A freezer's lid latch is held on the outside of a 1.2 mm steel front wall by two M4 x 8 screws, and this part gives them their hold from behind. The screws sit 9 mm apart on a level line 23 mm below the rim, and pass through the latch's 1.5 mm foot and then the wall; above them the wall's rim flange turns inward, its underside 1.2 mm below the rim. If someone pulls up with 250 N on the handle of the locked lid, 874 mm from the hinge, the latch at 834 mm sees 250 x 874 / 834 = 262 N upward, acting 10 mm in front of the wall. Rigid foam fills the space behind before the latch is fitted, so nothing there can be reached afterwards; one goes into each of 400 freezers a year.

Since foam buries the back of the wall, the screws need threads that are already there. In the wall itself an M4 screw would find 1.2 / 0.7 = 1.7 turns. I use a 6 mm plate of S235, laser cut, then drilled and tapped, and weld it to the wall before coating. The threads run right through, so paint and rising foam would fill them: a silicone plug goes into each from the front before coating, and stays there until the foam has set.

After the latch's foot and the wall, 8 - 1.5 - 1.2 = 5.3 mm of each screw is left, or about 7.5 turns. The tip stops 0.7 mm inside the plate, so it doesn't push into the foam. Each screw takes 262 / 2 = 131 N in shear.

The plate is 41 x 32 mm, which leaves 16 mm round the hole centres and spreads the latch's tilting pull over the thin wall. Its top edge stays 5.8 mm below the rim flange, clear of the fold. The corners have a 3 mm radius.

The part in FreeCAD (millimetres):

```python
"""Latch backing."""

import FreeCAD as App
import Part
from FreeCAD import Vector

BACKING = 6  # tapping plates
LATCH_HOLES = [(-4.5, -23), (4.5, -23)]

holes = LATCH_HOLES
d = 4
margin = 16

x, z = zip(*holes)
p = Part.makeBox(
    max(x) - min(x) + 2 * margin,
    BACKING,
    max(z) - min(z) + 2 * margin,
    Vector(min(x) - margin, 0, min(z) - margin),
)
corners = [e for e in p.Edges if e.BoundBox.YLength > BACKING / 2]
p = p.makeFillet(3, corners)
p = p.cut([Part.makeCylinder(d / 2, BACKING, Vector(hx, 0, hz), Vector(0, 1, 0)) for hx, hz in holes])

result = p
Part.show(result)
```
